The robot's face: a cover over the top of its front that holds the forward cameras and lights.

Distances run forward from a vertical steel strip; heights are from the floor. The strip takes two 4.2 mm screws from behind, 863 mm up and 37 mm to each side. It also runs on upward through this cover, 30 mm wide, into a mast whose foot is at 880.5 mm. A depth camera of 74 x 18 x 13 mm looks 46 degrees down from 69 mm forward, 791 mm up. It has three lenses at 26 mm pitch and M3 threads midway between them. A small camera with a 14 mm body looks 17 degrees down from 85 mm forward, 825 mm up. Lights with 12 mm stems sit 84 mm to each side at 835 mm.

The cover lies in a 4 mm recess of the body. The panel below ends at 799 mm, and at 780 mm within 66 mm of the centre. There its top edge leans back to 49 mm forward. Behind it the body is open to the electronics, out to 80 mm from the centre. 1,500 a year, wiped daily.

Two shapes are joined here: a skin that continues the body's curve, and a housing in the middle that turns each camera to its angle. One ABS moulding makes both. It comes from a polished tool, so the gloss needs no paint.

The skin is 3 mm thick and lies in the 4 mm recess, flush with the body. The housing is 2.5 mm. Its lower front face is square to the depth camera's view, and a small turret above it is square to the other camera's.

The tool draws forward. Camera and light holes slant to that direction, so they are drilled afterwards instead of needing slides. The M3 screws are countersunk between the lenses, so a flat window can cover them.

Two bosses run back from the housing to the steel strip and take the screws from behind, so none shows. At their roots they are 2.6 mm thick, where a 2.5 mm wall hides no more than 1.5 mm, and would show as sinks in the gloss. So a groove 0.8 mm deep thins the wall round each root, and the screw's hole runs as deep. The plastic there is then 3.1 mm through at its thickest instead of 3.5 mm: a quarter more than the wall, which ABS can bear. A slot in the top passes the strip, and the mast's foot hides it.

A wet cloth must not drip on the electronics. Without a floor, the housing would leave 11 mm open between its lower lip and the panel's edge, and its side walls would stop short of that edge as well, by 13 mm at a height of 790 mm. So it has a floor, 2.3 mm thick at the front and 2 mm at the back, with its underside at 782 mm, 2 mm above the panel's edge, which runs back to 40 mm forward and 62 mm to each side. From the floor's side edges, walls rise to the skin and run from the housing's front as far back; at 1.5 mm they are thin enough not to sink the skin's gloss. But about 795 mm up, each runs into the housing's slanting side at only 15 degrees. The plastic there is 3.5 mm through over some 10 mm, as at a boss without its groove, and would show as a sink. Before the tool is cut, the side must be thinned there from within by 0.8 mm too, which leaves 2.7 mm; the model still lacks this. Floor and walls thin toward the back, the walls to 1 mm, so that the tool can draw. Beside the housing, the skin comes down to 801 mm and leaves a 2 mm seam above the panel; 4 mm higher, it would leave 6 mm open.

The model, in build123d:

```python
"""Brow. Forward is -x: the steel strip's front face stands at x = -262, and z is the height from the floor."""

import functools
import math
from build123d import *

UP = (0, 0, 1)
BEHIND = (1, 0, 0)
RIGHT = (0, 1, 0)
SIDES = (-1, 1)
PLAN, SIDE, FRONT = Plane.XY, Plane.XZ, Plane.YZ
PLATE = 4.76
PANEL, SHELL = 3, 2.5  # injection mouldings, large and small
CLEAR = {3: 3.4, 4: 4.5, 5: 5.5, 6: 6.6, 8: 9}
SINK = {3: 6.8, 4: 9}  # for ISO 10642 heads
FOOT_Z, WAIST_Z, SEAT_Z, TOP_Z = 209, 800, 828, 878
FOOT = [(-347, 0), (-340, 72), (-313, 155), (-289, 202), (-257, 229), (-195, 251), (-90, 264), (30, 267), (135, 263), (195, 246), (248, 212), (289, 150), (306, 80), (310, 0)]
WAIST = [(-324, 0), (-319, 70), (-297, 145), (-258, 193), (-213, 225), (-160, 241), (-70, 252), (30, 254), (115, 248), (175, 234), (228, 203), (276, 146), (296, 78), (300, 0)]
SEAT = [(-291, 0), (-287, 65), (-268, 133), (-236, 178), (-196, 201), (-147, 210), (-65, 214), (30, 215), (111, 213), (171, 206), (220, 186), (256, 135), (270, 72), (274, 0)]
SHOULDER_ZS = [800, 800, 800, 797, 783, 776, 775, 775, 780, 795, 800, 800, 800, 800]  # where the shoulder begins: lower over the side panels
TOP = [(-232, 0), (-229, 55), (-217, 112), (-197, 152), (-166, 172), (-125, 184), (-55, 192), (30, 195), (105, 192), (165, 185), (210, 168), (238, 120), (247, 62), (250, 0)]
BROW = [(154, 800, 3), (124, 866, 14)]
FLOOR, FLOOR_XS = [(62, 782, 2), (62, 815, 0), (60.5, 815, 0), (60.5, 784.5, 1)], (-332, -302)  # the housing's floor and the walls at its sides, which run up into the skin: y, z; and from where to where
GROOVE = 0.8  # round the root of each screw boss, against sinks
LENS_PITCH = 26
LENS_D = 12
MAST_X = -262
NOSE_BOSS_Y, NOSE_BOSS_Z = 37, 863


def both(half, axis=0):
    """A whole outline from its half, mirrored in the coordinate given."""
    return half + [tuple(-v if k == axis else v for k, v in enumerate(corner)) for corner in half[::-1]]


def cornered(corners, grow=0):
    """The face inside corners (u, v, radius), grown all round."""
    points = [Vector(u, v) for u, v, _ in corners]
    hand = math.copysign(1, sum(a.cross(b).Z for a, b in zip(points, points[1:] + points[:1])))
    turns = []
    for k, point in enumerate(points):
        into, onward = (point - points[k - 1]).normalized(), (points[(k + 1) % len(points)] - point).normalized()
        point += (into + onward).cross(Vector(0, 0, hand)) * grow / (1 + into.dot(onward))
        radius = max(corners[k][2] + grow * math.copysign(1, into.cross(onward).Z * hand), 0) if corners[k][2] else 0
        half = math.acos(into.dot(onward)) / 2
        turns.append((point - into * radius * math.tan(half), point + (onward - into).normalized() * radius * (1 / math.cos(half) - 1), point + onward * radius * math.tan(half)))
    edges = []
    for before, turn in zip(turns[-1:] + turns, turns):
        edges += [Edge.make_line(before[2], turn[0])] if (before[2] - turn[0]).length > 1e-4 else []
        edges += [Edge.make_three_point_arc(*turn)] if (turn[0] - turn[2]).length > 1e-4 else []
    return Face(Wire(edges))


def slab(corners, plane, start, end, grow=0):
    """An outline on a plane, drawn out from start to end along the plane's normal."""
    return Solid.extrude(plane.offset(start) * cornered(corners, grow), plane.z_dir * (end - start))


def drafted(corners, plane, start, end, draft, grow=0):
    """The same, but narrowing by the draft angle from start to end."""
    shrink = abs(end - start) * math.tan(math.radians(draft))
    return Solid.make_loft([(plane.offset(at) * cornered(corners, by)).outer_wire() for at, by in ((start, grow), (end, grow - shrink))], ruled=True)


def block(x0, x1, y0, y1, z0, z1):
    return Solid.make_box(abs(x1 - x0), abs(y1 - y0), abs(z1 - z0), Plane((min(x0, x1), min(y0, y1), min(z0, z1))))


def seat(point, way=UP, across=None):
    """A place whose z points along way: out of the work, for a screw."""
    return Location(Plane(point, x_dir=across, z_dir=way))


def rod(d, start, end, at=Location(), d_end=None):
    """A cylinder, or a cone, along the z of a place."""
    plane = Plane(at).offset(min(start, end))
    if d_end is None:
        return Solid.make_cylinder(d / 2, abs(end - start), plane)
    return Solid.make_cone(*((d / 2, d_end / 2) if start < end else (d_end / 2, d / 2)), abs(end - start), plane)


def bores(places, d, depth, above=1):
    return [rod(d, -depth, above, at) for at in places]


def facets(planes, inset=0, radius=0):
    """The convex body behind planes (point, outward normal), with round edges."""
    solid = block(-600, 600, -600, 600, -300, 1200)
    for point, normal in planes:
        solid = solid.split(Plane(point, z_dir=normal).offset(-inset), Keep.BOTTOM)
    return solid.fillet(radius - inset, solid.edges()) if radius > inset else solid


def paired(point, normal):
    return [((point[0], side * point[1], point[2]), (normal[0], side * normal[1], normal[2])) for side in SIDES]


def creases(solid, angle):
    """The edges at which two faces meet more sharply than the angle, each with its faces."""
    sides = {}
    for face in solid.faces():
        for edge in face.edges():
            sides.setdefault(edge, []).append(face)
    return {edge: faces for edge, faces in sides.items() if faces[0].normal_at(edge @ 0.5).get_angle(faces[-1].normal_at(edge @ 0.5)) > angle}


def hollow_creases(solid, angle):
    return [edge for edge, (first, *_, second) in ((edge, faces) for edge, faces in creases(solid, angle).items() if faces[1:])
            if solid.is_inside(edge @ 0.5 + (first.normal_at(edge @ 0.5) - second.normal_at(edge @ 0.5)).normalized() * 0.3)]


def between(low, high, z):
    """The row (z, half outline) on the straight lines through two others."""
    part = (z - low[0]) / (high[0] - low[0])
    return z, [(a + (c - a) * part, b + (d - b) * part) for (a, b), (c, d) in zip(low[1], high[1])]


def waved(low, high, zs):
    """The same with a height for each point."""
    return zs, [between(low, high, z)[1][k] for k, z in enumerate(zs)]


def hull(rows, inset=0, capped=True):
    """A smooth-sided solid through rows (z, half outline). With inset: what lies that deep inside it."""
    rings, knots = [[Vector(x, y, z[k] if isinstance(z, list) else z) for k, (x, y) in enumerate(half)] for z, half in rows], [0]
    for a, b in zip(rings[0], rings[0][1:]):
        knots.append(knots[-1] + math.sqrt((b - a).length))
    spline = lambda ring: Edge.make_spline(ring, [Vector(0, ring[1].Y / knots[1]), Vector(0, -ring[-2].Y / (knots[-1] - knots[-2]))], parameters=knots, scale=False)
    wires = []
    for k, ring in enumerate(rings):
        curve, points = spline(ring).geom_adaptor(), []
        for i, point in enumerate(ring):
            along = Vector(curve.DN(knots[i], 1))
            normals = [(rings[j][i] - rings[j - 1][i]).cross(along).normalized() for j in (k, k + 1) if 0 < j < len(rings)]
            if len(normals) == 2 or capped:
                a, b = (normals + [Vector(0, 0, 1 if k else -1)])[:2]
                points.append(point - (a + b) * inset / (1 + a.dot(b)))
            else:
                level = Vector(normals[0].X, normals[0].Y)
                points.append(point - level * inset / level.dot(level))
        wires.append(Wire([spline(points), spline(points).mirror(SIDE)]))
    return Solid.make_loft(wires, ruled=True)


FLANK_ROWS, LID_ROWS = [(FOOT_Z, FOOT), (WAIST_Z, WAIST)], [(SEAT_Z, SEAT), (TOP_Z, TOP)]
BODY_ROWS = [FLANK_ROWS[0], waved(*FLANK_ROWS, SHOULDER_ZS), *LID_ROWS]


@functools.cache
def skin(inset=0):
    """The body's smooth outside, run on above and below."""
    return hull([between(*FLANK_ROWS, 170), *BODY_ROWS[1:3], between(*LID_ROWS, 905)], inset, capped=False)


def lying_on(solid, point, way, across=None):
    """The place on a solid's face where a line from point along way first meets it."""
    hits = [hit for face in solid.faces() for hit in face.find_intersection_points(Axis(point, way))]
    spot, normal = min(hits, key=lambda hit: (hit[0] - Vector(point)).dot(Vector(way)))
    normal *= -math.copysign(1, normal.dot(Vector(way)))
    return seat(spot, normal, across and Vector(across) - normal * normal.dot(Vector(across)))


def sunk(places, depth):
    return [at * Pos(0, 0, -depth) for at in places]


def way_of(at):
    return Plane(at).z_dir


def other_side(at):
    """The same place on the robot's other side."""
    plane, flip = Plane(at), lambda v: Vector(v.X, -v.Y, v.Z)
    return seat(flip(plane.origin), flip(plane.z_dir), flip(plane.x_dir))


def pair(places):
    """Right-hand places, with the left-hand ones first."""
    return [other_side(at) for at in places] + list(places)


BROW_LIGHTS = pair([lying_on(skin(), (-500, 84, 835), BEHIND, (1, -0.1, 1))])
FRONT_CAMERA = seat((-331, 0, 791.5), (-20, 0, -21), RIGHT)
EYE = seat((-347, 0, 825.5), (-33, 0, -10))


def lenses(at):
    return [at * Pos(k * LENS_PITCH, 0, 0) for k in (-1, 0, 1)]


def camera_screws(at):
    """Between the lenses, under the window."""
    return [at * Pos(side * LENS_PITCH / 2, 0, 0) for side in SIDES]


def camera_holes(at):
    return [(lenses(at), LENS_D), (camera_screws(at), CLEAR[3], SINK[3])]


def hole_depth(d, wall):
    return wall + 1 + d / 4


def drills(holes, wall):
    """For a list of (places, diameter), each through one wall; a third entry is the countersink."""
    return [drill for places, d, *sink in holes for drill in bores(places, d, hole_depth(d, wall), 20) + [rod(size + 2, 1, -size / 2, at, 0) for size in sink for at in places]]


def screw_boss(at, form, wall):
    """A boss for a 4.2 thread-forming screw, from a place to the inside of a cover, its cored hole, and the groove that thins the wall round its root."""
    return rod(7.2, 0, -50, at, 8.2).intersect(form(wall / 3)), rod(3.35, 0, -50, at, 2.45).intersect(form(wall - GROOVE)), rod(12, 0, -50, at).intersect(form(wall - GROOVE))


@functools.cache
def nose_form(inset=0):
    """The camera housing and, on it, the turret of the small camera."""
    housing = [((-236, 0, 880), (-0.02, 0, 1)), ((-290, 0, 877), (-76, 0, 51)), (tuple(FRONT_CAMERA.position), tuple(way_of(FRONT_CAMERA))), ((-320, 0, 781.5), (-0.03, 0, -1)), ((-205, 0, 0), BEHIND),
               *paired((-236, 54, 872), (-0.11, 0.95, 0.25))]
    turret = [((-294, 0, 871.5), (-30, 0, 58)), (tuple(EYE.position), tuple(way_of(EYE))), ((-342, 0, 809), (-0.05, 0, -1)), ((-280, 0, 0), BEHIND), ((0, 0, 873), UP),
              *paired((-352, 18, 842), (-0.14, 0.97, 0.19))]
    return facets(housing, inset, 4).fuse(facets(turret, inset, max(2, inset * 1.5)))


NOSE_SCREWS = pair([seat((MAST_X + PLATE, NOSE_BOSS_Y, NOSE_BOSS_Z), BEHIND)])
BROW_HOLES = [*camera_holes(FRONT_CAMERA), (BROW_LIGHTS, LENS_D), ([EYE], 14)]
MAST_SLOT = both([(MAST_X - 18, 15.8, 6), (MAST_X + 82, 21.6, 6)], 1)  # under the mast's foot
holes = BROW_HOLES

with BuildPart() as brow:
    add(drafted(both(BROW), FRONT, -220, -340, 0.6))
    add(skin(), mode=Mode.INTERSECT)
    add(nose_form())
    fillet([edge for edge in hollow_creases(brow.solid(), 20) if abs((edge @ 0.5).Y) < 64], SHELL / 2)
    floor = drafted(both(FLOOR), FRONT, *FLOOR_XS, 0.5)  # the hollowing spares it
    add(skin(PANEL).cut(floor, block(-330, -315, -50, 50, 783, 788)), mode=Mode.SUBTRACT)  # the block keeps the housing's front whole down to the floor
    add(nose_form(SHELL).cut(floor), mode=Mode.SUBTRACT)
    for boss, hole, groove in [screw_boss(at, nose_form, SHELL) for at in sunk(NOSE_SCREWS, PLATE)]:
        add(groove, mode=Mode.SUBTRACT)
        add(boss)
        add(hole, mode=Mode.SUBTRACT)
    add(slab(MAST_SLOT, PLAN, 870, 890), mode=Mode.SUBTRACT)
    add(drills(holes, SHELL), mode=Mode.SUBTRACT)

result = brow.part
```
